The first link of a lifter's arm is a box tube, 80 mm high, 50 mm wide and 4 mm thick, between a shoulder hub and an elbow 940 mm away. Alone it bends too much. This part runs along its top and stiffens it.

1. At least double the link's bending stiffness. The moment is 1,700 N m at the shoulder and 690 N m at the elbow.
2. Meet the upright hub, 65 mm in diameter. The hub's top is 50 mm above the tube, and a flat index disc lies across it and is welded to this part too.
3. Stay clear of the elbow's post, 64 mm in diameter.
4. Carry a round stop post, 40 mm in diameter, on its top, 135 mm from the elbow's axis.
5. The arm is wiped daily.

Thirty arms are built a year.

Stiffness comes from material far from the middle, and the disc fixes the height at 50 mm. A 50 x 50 x 3 box section fills that height and matches the link's width, so its sides stand flush for the long welds. It is 304, like the tube that it is welded to.

The lower tube alone has 0.83 million mm⁴; both together have 2.55 million, three times as much. At the hub, 1,700 N m then gives 44 MPa in the top face.

It is standard section, sawn to length and coped to the hub's 65 mm, so that the weld can follow the round wall. The other end stops 38 mm from the elbow's axis, 6 mm short of the post. A ribbed plug for 50 x 50 x 3 tube closes it, so that wiping leaves no water or dirt inside. The plug's head is 3 mm thick and leaves 3 mm to the post; it is pressed in before the post is fitted.

The flat top gives the index disc and the 40 mm stop post a flat seat to be welded to.

CAD program (FreeCAD, mm):

```python
"""Top chord. The hub's axis is z, the elbow lies towards -x, and z = 0 is at half the chord's height."""

import math
import FreeCAD as App
import Part
from FreeCAD import Vector

LINK_1 = 940
HUB_D = 65
LINK_1_W = 50
LINK_1_END, DUCT, DUCT_WALL = 42, 50, 3


def rounded_bar(x, length, w, h, r):
    """A bar along x from this x, centred on the axis, with its long edges rounded."""
    bar = Part.makeBox(length, w, h, Vector(x, -w / 2, -h / 2))
    return bar.makeFillet(r, [e for e in bar.Edges if e.BoundBox.XLength > length / 2])


def square_tube(x, length, w, h, wall):
    outer = rounded_bar(x, length, w, h, wall + 1)
    return outer.cut(rounded_bar(x, length, w - 2 * wall, h - 2 * wall, 1))


COPE_1 = math.sqrt((HUB_D / 2) ** 2 - (LINK_1_W / 2) ** 2)  # where the tube's sides meet the hub
DUCT_END = LINK_1_END - 4 - LINK_1

tube = square_tube(DUCT_END, -DUCT_END - COPE_1 - 1, DUCT, DUCT, DUCT_WALL)
hub = Part.makeCylinder(HUB_D / 2, DUCT, Vector(0, 0, -DUCT / 2))

result = tube.cut(hub)
Part.show(result)
```
